- Two distance sensors stand upright side by side on a small car, held only at their feet. This piece ties their tops together, so that their aim doesn't drift when leads are plugged in.
- Datum: the centre of the right sensor's top ear, on its rear face. The same point of the left ear is 20.4 mm to the left and 2.6 mm lower.
- The ears are 7.5 mm wide and 1.5 mm thick, in plastic that softens with heat.
- Load: a finger's push of about 5 N, along or across.
- Sensor leads cross it, so it must not conduct.
- It must come off again when a sensor is re-aimed.
- Dry rooms; 10 a year.

At ten a year, and with sensors that get moved, a plain stick is enough. I saw it from 2.2 mm round beech: it doesn't conduct, hot-melt glue holds to it, and it can be trimmed with a knife.

At 22 mm it spans the 20.4 mm between the ears and leaves a little at each end for the glue to surround. The glue also takes up the small difference in height, so the ends stay square and need no holes or notches.

Stiffness isn't critical. With 11 GPa for beech, the stick buckles at π² × 11,000 × 1.15 / 22² = about 260 N, against a push of 5 N. Across the middle, 5 N bends it to 5 × 22 / 4 / 1.05 = 26 MPa, which dry beech bears. The glue will let go first, and it can be renewed.

CAD program (FreeCAD, mm):

```python
"""Short brace. Origin in the middle of its right-hand end, not at the ear; z runs along the stick to the left sensor."""

import FreeCAD as App
import Part
from FreeCAD import Vector

STICKS = {"long": (2.2, 33), "thin": (1, 33), "short": (2.2, 22)}  # diameter, length

name = "short"

d, length = STICKS[name]
rod = Part.makeCylinder(d / 2, length)

result = rod
Part.show(result)
```
